This member ties the two posts of a conveyor leg frame together near the floor and sets the frame's width.

- The posts' inner faces are 494 mm apart. Each carries a square socket, 42 mm inside, reaching 46 mm inwards.
- One vertical M8 bolt goes through each socket, 27 mm from the post's face, so the bolts are 440 mm apart.
- Round each bolt a 12 mm sleeve comes down from above and must stand on this member's lower wall, which the bolt clamps to the socket's floor.
- When the casters trail sideways, each end sees up to 103 Nm of bending in the upright plane.

Damp indoor docks. 10,500 a year.

A 40 mm square tube enters the 42 mm socket with 1 mm a side, enough for paint and tube tolerance. The bolt takes out the play by pulling floor onto floor.

The tube is S235 with a 1.5 mm wall, sawn to 484 mm. That stops 5 mm short of each post, so the bolts and not the ends set the width. Both bolt positions are drilled in one jig, 440 mm apart.

The holes differ from top to bottom. The upper wall has 12.5 mm, so the sleeve drops through. The lower wall has 9 mm, so the sleeve lands on it and only the bolt passes. At this weakest section 103 Nm gives about 50 N/mm². Powder coat covers it after drilling.

The model, in build123d:

```python
"""Cross tube. Its length runs along z from one end at z = 0; its +x wall is the lower one."""

from build123d import *

WIDTH = 584
POST, INNER, TUBE_R = 45, 40, 4  # EN 10305-5 square tubes
INNER_WALL = 1.5
CROSS_BOLT_IN = 27
CROSS_END_GAP = 5
CRUSH_HOLE = 12.5
SCREW_HOLE = 9
POST_X = (WIDTH - POST) / 2
POST_FACE = POST_X - POST / 2
CROSS_L = 2 * (POST_FACE - CROSS_END_GAP)
CROSS_HOLES = (CROSS_BOLT_IN - CROSS_END_GAP, CROSS_L - CROSS_BOLT_IN + CROSS_END_GAP)


def box_tube(width, height, wall, radius, length):
    with BuildPart() as tube:
        with BuildSketch():
            RectangleRounded(width, height, radius)
            RectangleRounded(width - 2 * wall, height - 2 * wall, radius - wall, mode=Mode.SUBTRACT)
        extrude(amount=length)
    return tube.part


size = INNER
wall = INNER_WALL
length = CROSS_L
bolts = CROSS_HOLES

blank = box_tube(size, size, wall, TUBE_R, length)
with BuildPart() as tube:
    add(blank)
    for hole, way in ((SCREW_HOLE, 1), (CRUSH_HOLE, -1)):
        with BuildSketch(Plane.YZ):
            with Locations([(0, along) for along in bolts]):
                Circle(hole / 2)
        extrude(amount=way * size, mode=Mode.SUBTRACT)

result = tube.part
```
